Design the foot on which a drilling rig's mast stands while stuck casing is pulled from the ground.

Take the mast's centre as datum, with x pointing away from the borehole. Two 20 mm cheeks stand on the foot, 300 mm long in x and centred on it, with outer faces at y = ±150. Two lifting cylinders stand on it at x = -160, y = ±300. Each has a flat base 220 × 110 mm, with two 17.5 mm holes at 90 mm before and behind its axis in x.

Each cylinder can press down with 195 kN. The ground may be soft, stony or timber mats, and may bear only in the middle. Stay within x = -350 to 300 and y = ±450, clear of the hole and the chassis. Twelve a year.

The worst ground is a stone under the middle, because both cylinders then bend the foot down at its ends. The cheeks can't relieve it, as both sides are pressed down alike. So the moment at the middle is 195 kN × 0.3 m = 58.5 kNm.

A plain S355 plate, 460 mm wide and 50 mm thick, has a section modulus of 192,000 mm³ and sees about 305 MPa. That is close to its yield of 335 MPa. The factor is only 1.1, short of the usual 1.5, and the mast's own weight takes up the rest. With its heads the mast weighs about 70 kN, half on each cheek, which adds 35 kN × 0.14 m = 4.9 kNm. That makes 63.4 kNm and 331 MPa, almost the yield. Any stuck casing can call for the full pull, so 50 mm is too thin. I make the plate 65 mm thick, with the extra 15 mm on the ground side: that gives 324,000 mm³ and 196 MPa with the mast's weight. Plate over 63 mm thick yields at 325 MPa, so the factor is 1.66. I add no ribs, as they would trap mud and get in the cylinders' way.

The plate runs from x = -290 to 170 and is 760 mm long, so both bases stand fully on it. Its corners have a 30 mm radius. Four M16 threads go right through for the cylinders' bolts, so no nuts lie on the ground side. The plate is cut, drilled and welded to the cheeks.

The part in CadQuery (millimetres):

```python
"""Mast foot."""

import cadquery as cq

SIDES = (-1, 1)
MAST_X = 650
FOOT_T, FOOT_TOP = 65, 50  # the cheeks and cylinders stand on its top
LIFT_X, LIFT_Y, LIFT_BOLT_X = 490, 300, 90

LIFT_BOLTS = [(LIFT_X + x, s * LIFT_Y) for s in SIDES for x in (-LIFT_BOLT_X, LIFT_BOLT_X)]

result = (
    cq.Workplane("XY", origin=(0, 0, FOOT_TOP - FOOT_T))
    .moveTo((-290 + 170) / 2, 0)
    .rect(170 + 290, 2 * 380)
    .extrude(FOOT_T)
    .edges("|Z")
    .fillet(30)
    .faces(">Z")
    .workplane(origin=(0, 0, FOOT_TOP))
    .pushPoints([(x - MAST_X, y) for x, y in LIFT_BOLTS])
    .hole(16)
)
```
